A lifting dome on a prosthetic thumb base has a rod, 3.4 mm in diameter, that hangs down through a fixed sleeve. Once sleeve and spring are on, something must close the rod's lower end. The end is flat, with an M2 thread 4.4 mm deep. Taking that face as zero, a spring 5.0 mm across stands round the rod and pushes down with 10 to 21 N. The sleeve's bore is 5.8 mm wide there and narrows to 5.2 mm at 1.3 mm above, where the lift must end. A solid floor lies 1.1 mm below. If the thumb is pulled straight off, all of its 667 N comes here. Fitting is from below with a hand tool, 400 times a year, and the place gets damp.

A headed screw can do all of this, but its head has to suit a very shallow space. It is 1.0 mm thick, which leaves 0.1 mm above the floor, and 5.7 mm across. That runs free in the 5.8 mm bore and overlaps the 5.2 mm step by 0.25 mm all round: 667 N on 4.3 mm² bears with 156 MPa.

The M2 shank is 3.8 mm long. A relief under the head, 1.5 mm in diameter, lets it screw home flat against the rod's end. That neck carries 667 / 1.77 = 377 MPa, but the head is bent harder still. I take stainless 420 and passivate it. At 34 HRC it would yield at about 850 MPa, too little even for a head without a slot, so I have it hardened to 43 HRC, which yields at about 1100 MPa.

It is turned in one piece with its thread, before it is hardened. A milled slot for the driver, 1.0 mm wide and 0.4 mm deep, would leave 0.6 mm of head beneath it. That is too thin: at the slot's edge, the 294 N that bear on the rim beyond it, 1.43 mm away, would bend a section 5.6 mm wide with 420 / 0.336 = 1250 MPa. So the head has two blind holes for a pin driver instead, flat-floored, 0.8 mm in diameter, 0.5 mm deep and 4.0 mm apart; the full 1.0 mm at the neck sees about 1.4 × 667 / 1.0² = 930 MPa, and holds. A cut across both holes still has 4.1 mm of full thickness, which half the load, on a lever of 1.42 mm, bends with 474 / 0.683 = 690 MPa. Threadlocker keeps it from working loose as the dome is turned.

CAD program (CadQuery, mm):

```python
"""Dome retainer, of stainless 420 at 43 HRC. Screwed home against the rod's end, with threadlocker."""

import cadquery as cq

M2_D = 2.0
RETAINER_D = 5.7
RETAINER_T = 1.0
ROD_THREAD = 3.8
RETAINER_RELIEF = (1.5, 0.8)
RETAINER_HOLES = (0.8, 0.5, 4.0)  # for a pin driver: diameter, depth and distance apart

relief_d, relief = RETAINER_RELIEF
retainer = (
    cq.Workplane("XZ")
    .polyline([
        (0, -RETAINER_T),
        (RETAINER_D / 2, -RETAINER_T),
        (RETAINER_D / 2, 0),
        (relief_d / 2, 0),
        (relief_d / 2, relief),
        (M2_D / 2, relief),
        (M2_D / 2, ROD_THREAD - 0.3),
        (M2_D / 2 - 0.3, ROD_THREAD),
        (0, ROD_THREAD),
    ])
    .close()
    .revolve(360, (0, 0), (0, 1))
)

hole_d, hole_depth, hole_spacing = RETAINER_HOLES
holes = (
    cq.Workplane("XY", origin=(0, 0, -RETAINER_T))
    .pushPoints([(way * hole_spacing / 2, 0) for way in (-1, 1)])
    .circle(hole_d / 2)
    .extrude(hole_depth)
)

result = retainer.cut(holes)
```
